This floating middle piece passes a motor shaft's angle to an encoder while the two axes are slightly out of line.

- Hubs: one each side, at right angles to each other, their faces 2.6 mm apart. Each is a 14 mm disc, 3.5 mm thick, with two wings 5 mm wide reaching to radius 15 mm.
- No backlash: the encoder resolves 18 bits a turn. It takes about 0.03 N m.
- Assembly is blind. If a hub is not engaged, the encoder must visibly fail to seat.
- The piece passes through a 39 mm opening.
- It runs warm, next to the motor's rear bearing, at up to 6,000 rpm. 6,000 a year.

Backlash is the main problem, since a plain slot needs play to slide. Here each wing lies against a rigid cheek and is pressed there by a moulded finger. The finger is 1.1 mm thick, 3 mm high and about 8 mm long to its pad; bent aside 0.2 mm, it presses with about 5 N. A hub then lifts off its cheeks at 0.15 N m, five times the encoder's torque.

Glass-filled PPS keeps its stiffness when warm, and injection moulding makes fingers, cheeks and web in one piece. Windows in the web free the fingers and let the tool form both faces without slides.

The web is 1.6 mm thick, leaving 0.5 mm of float to each hub. Guards 3 mm high fill the quadrants: a hub that lands on them holds the encoder 2 mm off its seat. At 36 mm across the piece passes the opening. The axes may be about 0.6 mm out of line before a hub's disc, 7 mm in radius, meets the guards at 7.6 mm; the wings have more room, 1.5 mm beyond each.

CAD program (build123d, mm):

```python
"""Coupling slider."""

import functools
from build123d import *

WING_W = 5
SLIDER_D = 36
SLIDER_T = 1.6
SLIDER_HOLE = 10
SLIDER_WALL, SLIDER_H, SLIDER_LEAD_IN, GUARD_R = 1.5, 3, 0.6, 7.6  # end walls, cheeks and guards on both faces
FINGER_T, FINGER_PLAY, FINGER_SLIT = 1.1, 0.3, 1  # from the wing, and round it in the web
FINGER_PAD, FINGER_GRIP = 1.5, 0.2  # each finger is bent aside this far and presses with 5 N: a hub lifts at 0.15 N m, five times what the encoder takes
UP = (Align.CENTER, Align.CENTER, Align.MIN)


def outline(points, plane=Plane.XY):
    """A sketch through corners (x, y) or (x, y, radius)."""
    with BuildSketch(plane) as shape:
        Polygon(*[p[:2] for p in points], align=None)
        for x, y, radius in (p for p in points if len(p) == 3):
            fillet(shape.vertices().sort_by_distance((x, y, 0))[0], radius)
    return shape.sketch


def half_section(points):
    """Half a section through the axis, in (radius, z)."""
    return outline(points, Plane.XZ)


def ring_section(bore, outside, z0, z1):
    return half_section([(bore / 2, z0), (outside / 2, z0), (outside / 2, z1), (bore / 2, z1)])


def flipped(x, y, z, turn=0):
    """Places a feature upside down."""
    return Location((x, y, z), (0, 0, turn)) * Location((0, 0, 0), (180, 0, 0))


SLIDER_IN = SLIDER_D / 2 - SLIDER_WALL
FINGER_FACE = WING_W / 2 + FINGER_PLAY
FINGER_BACK = FINGER_FACE + FINGER_T
SLIDER_FACES = [flipped(0, 0, 0), Location((0, 0, SLIDER_T), (0, 0, 90))]


@functools.cache
def finger_windows():
    """The openings under the two fingers of one face."""
    with BuildSketch() as plan:
        with Locations((0, -FINGER_BACK - FINGER_SLIT)):
            Rectangle(SLIDER_D, FINGER_T + 2 * FINGER_SLIT + FINGER_PLAY, align=(Align.CENTER, Align.MIN))
        Rectangle(2 * (GUARD_R - FINGER_SLIT), SLIDER_D, mode=Mode.SUBTRACT)
        Circle(SLIDER_IN, mode=Mode.INTERSECT)
    return plan.sketch


def slider_jaws():
    """What stands up from z = 0 round one hub. Two fingers press its wings against two cheeks, which takes out the backlash;
    four guards fill the quadrants, so that a hub that is turned wrongly stands proud."""
    with BuildPart() as jaws:
        with BuildSketch(Plane.YZ):
            add(outline([(WING_W / 2, 0), (WING_W / 2 + SLIDER_WALL, 0), (WING_W / 2 + SLIDER_WALL, SLIDER_H), (WING_W / 2 + SLIDER_LEAD_IN, SLIDER_H), (WING_W / 2, SLIDER_H - SLIDER_LEAD_IN)]))
            add(outline([(-FINGER_BACK, 0), (-FINGER_FACE, 0), (-FINGER_FACE, SLIDER_H), (-FINGER_BACK, SLIDER_H)]))
        extrude(amount=SLIDER_D / 2, both=True)
        for x in (GUARD_R, -GUARD_R - FINGER_PAD):
            with BuildSketch(Plane.YZ.offset(x)):
                add(outline([(-FINGER_FACE, 0), (FINGER_GRIP - WING_W / 2, 0), (FINGER_GRIP - WING_W / 2, SLIDER_H - 2 * SLIDER_LEAD_IN), (-FINGER_FACE, SLIDER_H)]))
            extrude(amount=FINGER_PAD)
        Box(2 * GUARD_R, SLIDER_D, SLIDER_H, align=UP, mode=Mode.SUBTRACT)
        with BuildSketch():
            Circle(GUARD_R + SLIDER_WALL)
            Circle(GUARD_R, mode=Mode.SUBTRACT)
            with Locations((0, WING_W / 2 + SLIDER_LEAD_IN)):
                Rectangle(SLIDER_D, WING_W / 2 + SLIDER_LEAD_IN + FINGER_BACK + 1.5 * FINGER_SLIT, align=(Align.CENTER, Align.MAX), mode=Mode.SUBTRACT)
            with Locations((FINGER_BACK + 1.5 * FINGER_SLIT, 0)):  # the cores of the other face's fingers pass here
                Rectangle(FINGER_T + 3 * FINGER_SLIT + FINGER_PLAY, SLIDER_D, align=(Align.MAX, Align.CENTER), mode=Mode.SUBTRACT)
        extrude(amount=SLIDER_H)
        Cylinder(SLIDER_IN + SLIDER_WALL / 2, SLIDER_H, align=UP, mode=Mode.INTERSECT)
        with BuildSketch():  # a wall across each end of the channel carries the finger
            Circle(SLIDER_D / 2)
            Circle(SLIDER_IN, mode=Mode.SUBTRACT)
            Rectangle(SLIDER_D, 2 * (FINGER_BACK + FINGER_SLIT + SLIDER_WALL), mode=Mode.INTERSECT)
        extrude(amount=SLIDER_H)
    return jaws.part


with BuildPart() as slider:
    revolve(ring_section(SLIDER_HOLE, SLIDER_D, 0, SLIDER_T), Axis.Z)
    for face in SLIDER_FACES:
        with BuildSketch(Plane(face)):
            add(finger_windows())
        extrude(amount=-SLIDER_T, mode=Mode.SUBTRACT)
    with Locations(SLIDER_FACES):
        add(slider_jaws())

result = slider.part
```
